Heights from the joint face, angles from jaw 1. This part guides a gripper's three jaws and closes the air cylinder below.

- Jaws, 120 degrees apart: foot 9.9 wide, 4.9 high, sole at 4.05; neck 6 wide. Each slides 3.1 and takes 29 N at height 44. Any jaw must fit, greased.
- Drive: a 4.92 rod on the axis, O-ring 5 x 1.5. Its three arms, 5.8 wide and 10 long, sink to 3.0.
- Below: 30 mm housing, 18 mm bore, O-ring 16 x 1, piston stopped at −3. M2 screws enter 3.4 on a 24.2 circle at 120, 240, 315; a 2.5 dowel enters 2 at 144 on a 23.5 circle.
- Above: cover 16.8 x 1.5, flush at 14, M2 x 4 screws on an 11.8 circle at 60, 180, 300.
- M3 cap screws pass at 48, 168, 288 on 23.5, heads sunk. Round 4 mm switches reach height 13 at 80 and 200, radius 12.4.

Each jaw brings 29 x 37.5 = 1.1 N·m into its slot, so the slots are the heart of this part. It is turned from 7075-T6 bar, and all three T-slots are milled in one set-up to keep them true to each other. Hard anodising gives them a wearing face.

The foot slot is 10 x 5. That leaves 0.1 mm of play as cut and 0.06 after coating, enough for jaws to interchange. The neck slot is 6.4 wide, so the neck stays clear and only the foot guides. A 0.2 mm relief along the floor holds grease. Pockets 1.3 deep let the arms sink with 0.3 to spare.

A 3 mm spigot closes the bore, carries the housing seal and stops the piston. The 5 mm rod bore runs through it, honed after coating, with the rod seal in an inside groove. The switch slots end 1 mm under the top face.

The part in CadQuery (millimetres):

```python
"""Guide housing. The upper half: three T-slots, the rod's bore, and a spigot that closes the cylinder. Origin on the joint face."""

import math
import cadquery as cq

BODY_D = 30
GUIDE_H = 14
RIM = 0.25  # chamfer on the rims of both housings
LEAD = 0.3  # lead-in chamfer
JAWS = 3
JAW_PITCH = 360 / JAWS
BOLT_CIRCLE = 23.5
MOUNT_ANGLE = 48
MOUNT_CBORE_D = 5.7
MOUNT_D, MOUNT_CBORE_DEPTH = 3.4, 4
PIN_ANGLES = (144, 264)
SPIGOT_H, SPIGOT_PLAY = 3, 0.1  # 0.03 of play when coated and honed
TIE_CIRCLE = 24.2
TIE_M = 2
TIE_ANGLES = (JAW_PITCH, 2 * JAW_PITCH, 315)  # clear of the sensor slots and of the lower housing's air ports; the holes at 120 and 240 open into the grease reliefs, and their screws end 0.4 under the reliefs' floor
TIE_THREAD = 5.2
DOWEL_OUT = 2
DOWEL_ANGLE = PIN_ANGLES[0]
DOWEL_HOLE_D = 2.6  # the spigot centres; the dowel only clocks, and lies captive between two blind holes
DOWEL_HOLE_DEPTH = DOWEL_OUT + 0.4
BORE_D = 18
ROD_D = 5
SENSOR_ANGLES, SENSOR_R, SENSOR_D, SENSOR_MOUTH = (80, 200), 12.4, 4.2, 3
SENSOR_ROOF, SENSOR_CORNER = 1, 1.1  # the slots run over both housings and end under the top face
ROD_GROOVE = (7.4, 2, 1.2)
SPIGOT_GROOVE = (16.4, 1.4, 0.7)
NECK_W, NECK_H = 6.4, 5
FOOT_W, FOOT_H = 10, 5
RELIEF_W, RELIEF_DEPTH = 5.5, 0.2  # grease relief in the floor
SLOT_FLOOR = GUIDE_H - NECK_H - FOOT_H
WELL_D, POCKET_R, POCKET_CORNER, POCKET_DEPTH = 8, 10.3, 1.6, 1.3  # room for the wedge hook
COVER_SEAT_D = 17.2
COVER_CIRCLE = 11.8
COVER_M = 2
COVER_ANGLE = JAW_PITCH / 2
COVER_T = 1.5
COVER_THREAD = 4.4
PITCH = {2: 0.4, 2.5: 0.45, 3: 0.5}
FROM_BELOW = cq.Plane(origin=(0, 0, 0), xDir=(1, 0, 0), normal=(0, 0, -1))  # its y, and so its angles, run the other way


def polar(radius, angle):
    return (radius * math.cos(math.radians(angle)), radius * math.sin(math.radians(angle)))


def thirds(first=0):
    return [first + k * JAW_PITCH for k in range(JAWS)]


def tap_drill(m):
    return m - PITCH[m]


def drilled_depth(m, thread):
    """A blind thread's core hole runs two pitches past it."""
    return thread + 2 * PITCH[m]


def mirrored(half):
    """A closed outline from its half on the +Y side."""
    return [(x, -y) for x, y in half] + half[::-1]


def slot_outline(width):
    """One level of a T-slot in plan, with the chamfers at its mouth."""
    mouth = math.sqrt((BODY_D / 2) ** 2 - (width / 2) ** 2) - LEAD
    return mirrored([(0, width / 2), (mouth, width / 2), (mouth + 1, width / 2 + 1), (BODY_D / 2 + 1, width / 2 + 1)])


def around(radius, angles):
    """Places on a circle."""
    return [polar(radius, a) for a in angles]


r, spigot, rod, recess = BODY_D / 2, (BORE_D - SPIGOT_PLAY) / 2, ROD_D / 2, COVER_SEAT_D / 2
well_z, seat_z = SLOT_FLOOR - POCKET_DEPTH, GUIDE_H - COVER_T

spigot_root, spigot_low = SPIGOT_GROOVE[0] / 2, SPIGOT_GROOVE[2] - SPIGOT_H
spigot_high = spigot_low + SPIGOT_GROOVE[1]
rod_root, rod_low = ROD_GROOVE[0] / 2, ROD_GROOVE[2] - SPIGOT_H
rod_high = rod_low + ROD_GROOVE[1]
housing = (
    cq.Workplane("XZ")
    .polyline([
        (rod + LEAD, -SPIGOT_H), (spigot - LEAD, -SPIGOT_H), (spigot, LEAD - SPIGOT_H),
        (spigot, spigot_low), (spigot_root, spigot_low), (spigot_root, spigot_high), (spigot, spigot_high),
        (spigot, 0), (r - RIM, 0), (r, RIM),
        (r, GUIDE_H - RIM), (r - RIM, GUIDE_H), (recess, GUIDE_H), (recess, seat_z), (WELL_D / 2, seat_z), (WELL_D / 2, well_z),
        (rod + LEAD, well_z), (rod, well_z - LEAD),
        (rod, rod_high), (rod_root, rod_high), (rod_root, rod_low), (rod, rod_low),
        (rod, LEAD - SPIGOT_H),
    ])
    .close()
    .revolve(360, (0, 0, 0), (0, 1, 0))
)

# T-slots: neck, foot, grease relief, and the pocket for the wedge's arm
pocket = (
    cq.Workplane("XY", origin=(0, 0, well_z))
    .box(POCKET_R, NECK_W, POCKET_DEPTH, centered=(False, True, False))
    .edges("|Z and >X")
    .fillet(POCKET_CORNER)
)
slot = (
    cq.Workplane("XY", origin=(0, 0, SLOT_FLOOR))
    .polyline(slot_outline(NECK_W)).close().extrude(FOOT_H + NECK_H)
    .polyline(slot_outline(FOOT_W)).close().extrude(FOOT_H)
    .moveTo((r + 1) / 2, 0).rect(r + 1, RELIEF_W).extrude(-RELIEF_DEPTH)
    .union(pocket)
)
for angle in thirds():
    housing = housing.cut(slot.rotate((0, 0, 0), (0, 0, 1), angle))

# Chamfers on the floor and roof of each mouth
span, roof = 2 * math.degrees(math.asin(FOOT_W / BODY_D)), SLOT_FLOOR + FOOT_H
mouth_chamfer = (
    cq.Workplane("XZ")
    .polyline([(r - RIM, SLOT_FLOOR), (r + RIM, SLOT_FLOOR - 2 * RIM), (r + RIM, roof + 2 * RIM), (r - RIM, roof)])
    .close()
    .revolve(span, (0, 0, 0), (0, 1, 0))
)
for angle in thirds(-span / 2):
    housing = housing.cut(mouth_chamfer.rotate((0, 0, 0), (0, 0, 1), angle))

# The sensor slots run on, with their lips
housing = housing.cut(
    cq.Workplane("XY")
    .pushPoints(around(SENSOR_R, SENSOR_ANGLES))
    .circle(SENSOR_D / 2)
    .extrude(GUIDE_H - SENSOR_ROOF)
)
lips = (
    cq.Workplane("XY", origin=(SENSOR_R, 0, -SENSOR_ROOF - SENSOR_CORNER))
    .box(SENSOR_D, SENSOR_MOUTH, GUIDE_H + SENSOR_CORNER, centered=(False, True, False))
    .edges("|X")
    .fillet(SENSOR_CORNER)
)
for angle in SENSOR_ANGLES:
    housing = housing.cut(lips.rotate((0, 0, 0), (0, 0, 1), angle))

# From the top: mounting holes and the cover's threads
housing = (
    housing.copyWorkplane(cq.Workplane("XY", origin=(0, 0, GUIDE_H)))
    .pushPoints(around(BOLT_CIRCLE / 2, thirds(MOUNT_ANGLE)))
    .cboreHole(MOUNT_D, MOUNT_CBORE_D, MOUNT_CBORE_DEPTH)
)
housing = (
    housing.copyWorkplane(cq.Workplane("XY", origin=(0, 0, seat_z)))
    .pushPoints(around(COVER_CIRCLE / 2, thirds(COVER_ANGLE)))
    .cboreHole(tap_drill(COVER_M), COVER_M, COVER_THREAD, drilled_depth(COVER_M, COVER_THREAD))
)

# From the joint face: the housing screws' threads and the dowel's hole
housing = (
    housing.copyWorkplane(cq.Workplane(FROM_BELOW))
    .pushPoints(around(TIE_CIRCLE / 2, [-a for a in TIE_ANGLES]))
    .cboreHole(tap_drill(TIE_M), TIE_M, TIE_THREAD, drilled_depth(TIE_M, TIE_THREAD))
)
housing = (
    housing.copyWorkplane(cq.Workplane(FROM_BELOW))
    .pushPoints([polar(BOLT_CIRCLE / 2, -DOWEL_ANGLE)])
    .cskHole(DOWEL_HOLE_D, DOWEL_HOLE_D + 2 * LEAD, 90, DOWEL_HOLE_DEPTH)
)

result = housing
```
